- Fixes one bracket of a blasting robot's upper guide rail to a steel wall column.
- Datum: the centre of a horizontal tube, 80 wide × 40 high, that meets the plate square and carries the rail.
- The column takes M16 bolts. There must be at least 10 mm of height adjustment to level the rail.
- Load: 3 kN straight out from the wall, 70 mm below the datum, when the robot's arm is stretched. The rail's own weight adds 500 N, acting 295 mm out from the column.
- Spanner room is needed beside the tube.
- Grit and dust, indoors.
- 100 a year.

The rail's weight, 500 N × 0.295 m = 150 N m, peels the plate's top off the column, while the 3 kN pull acts below the tube and loads its lower edge. The plate measures 220 × 130 × 12 mm, 102 above the tube's centre and 28 below, with the lower bolts level with the tube.

About the upper edge that makes 3 × (102 + 70) − 150 = 366 N m. The lower bolts, 102 mm from it, take 1.8 kN each, which is little for M16. If only a strip as high as the tube bends, it sees 1800 × 42 / 960 = 79 MPa, so plain S235 will do.

Four upright slots, 30 × 18, give an M16 bolt 14 mm of travel for levelling. They stand 82 mm to each side, which leaves 33 mm between slot and tube for head and spanner. Laser cutting makes outline and slots in one pass, with 8 mm corner radii.

The model, in CadQuery:

```python
"""Upper wall plate. The origin is the plate's centre, on the column's face, 37 above the tube's centre; y points up, z away from the column."""

import cadquery as cq

CLEAR = {3: 3.4, 4: 4.5, 5: 5.5, 6: 6.6, 8: 9, 10: 11, 12: 13.5, 16: 18}
BRACKET_T = 12
UPPER_PLATE_W = 220
UPPER_PLATE_H = 130
WALL_SLOT = 30

plate = (
    cq.Workplane("XY")
    .box(UPPER_PLATE_W, UPPER_PLATE_H, BRACKET_T, centered=(True, True, False))
    .edges("|Z")
    .fillet(8)
)

slots = (
    cq.Workplane("XY")
    .rarray(UPPER_PLATE_W - 56, UPPER_PLATE_H - 56, 2, 2)
    .slot2D(WALL_SLOT, CLEAR[16], 90)  # M16 into the wall column
    .extrude(BRACKET_T)
)

result = plate.cut(slots)
```
